Each suction pad on our lifter needs a post that slides 7 mm, keeps the pad square and carries its share of the sheet: 745 N downward, acting 25 mm in front of the pad plate's rear face.

That face is the datum, with the pad fully out. The plate is 4 mm thick and has a 14 mm hole with a flat 5.5 mm from the axis; an M8 screw, with a 24 mm washer under its head, comes through from the front. Two plain bushes, bore 20 mm, lie at 8 to 23 and 40 to 55 mm behind the datum. A fixed vertical pin, 8 mm across, crosses the axis at 32 mm. It must stop the post from coming out, but not carry the sheet. A wall stands at 65 mm. Between it and the post goes a spring, 14 mm across and 24 mm long with the pad out.

Indoor dust, many short strokes a day. 360 a year.

S355 bar is turned to 19.9 mm for the bushes, then milled once for the slot and the flat. Zinc plating protects it.

The shaft is 56 mm long: it fills the rear bush with the pad out, and is still 2 mm from the wall with the pad in. A pocket 15 mm wide and deep takes the spring, which puts its seat at 41 mm and leaves the required 24 mm.

The slot is 9 mm wide and 16 mm long. Its rear end meets the pin with the pad out, and 1 mm is spare after 7 mm of travel. It runs through vertically, so the sheet's load acts along the pin and goes into the bushes instead.

The slot is also the shaft's weakest section. About 23 N m on the 270 mm³ that remain gives under 90 MPa, a quarter of yield.

The neck is 13.7 mm across with a flat, which clocks the post. At 3.5 mm long it lets the M8 screw clamp the plate.

CAD program (build123d, mm):

```python
"""Pad post. Slides in two bushes, which take the pad's shear and keep it square; the cross pin in its slot keeps it in, and the spring sits in its end."""

from build123d import *

PAD_TRAVEL = 7
FLAT = 4
DISC_FRONT = 14
DISC_T = 13
DISC_BACK = DISC_FRONT + DISC_T
MOUNT_BACK = DISC_BACK + FLAT
PAD_BUSH_BORE = 20
POST_D, POST_L = PAD_BUSH_BORE - 0.1, 56
NECK_HOLE, NECK_FLAT, NECK_PLAY, NECK_L = 14, 1.5, 0.3, FLAT - 0.5  # a D-shaped neck clocks the post in its plate
POST_THREAD, POST_DRILL = 16, 19  # depths of the blind M8 hole
CROSS_PIN_D = 8
CROSS_PIN_DEPTH = 63
SLOT_W = 9
SPRING_HOLE, SPRING_POCKET = 15, 15  # in the post's end
UP = (Align.CENTER, Align.CENTER, Align.MIN)
CUT = Mode.SUBTRACT


def peg(d, start, end, mode=Mode.ADD):
    """A cylinder from point to point."""
    way = Vector(end) - Vector(start)
    with Locations(Plane(start, z_dir=way)):
        Cylinder(d / 2, way.length, align=UP, mode=mode)


def rod(d, low, high, mode=Mode.ADD):
    """A cylinder along z."""
    peg(d, (0, 0, low), (0, 0, high), mode)


def block(xs, ys, zs, mode=Mode.ADD):
    """A box between two values on each axis."""
    with Locations(tuple(sum(pair) / 2 for pair in (xs, ys, zs))):
        Box(*(abs(b - a) for a, b in (xs, ys, zs)), mode=mode)


NECK_D, NECK_FLAT_AT = NECK_HOLE - NECK_PLAY, (NECK_HOLE - NECK_PLAY) / 2 - NECK_FLAT
SLOT_L = SLOT_W + PAD_TRAVEL
SLOT_MID = CROSS_PIN_DEPTH + CROSS_PIN_D / 2 - SLOT_L / 2 - MOUNT_BACK

with BuildPart() as post:
    rod(POST_D, 0, POST_L)
    chamfer(post.edges().sort_by(Axis.Z)[-1], 1)
    rod(NECK_D, -NECK_L, 0)
    chamfer(post.edges().sort_by(Axis.Z)[0], 0.5)
    block((-NECK_D, NECK_D), (NECK_FLAT_AT, NECK_D), (-NECK_L, 0), CUT)
    rod(8, -NECK_L, POST_THREAD - NECK_L, CUT)
    rod(6.8, -NECK_L, POST_DRILL - NECK_L, CUT)
    rod(SPRING_HOLE, POST_L - SPRING_POCKET, POST_L, CUT)
    with BuildSketch(Plane.XZ):
        with Locations((0, SLOT_MID)):
            SlotOverall(SLOT_L, SLOT_W, rotation=90)
    extrude(amount=POST_D, both=True, mode=CUT)

result = post.part
```
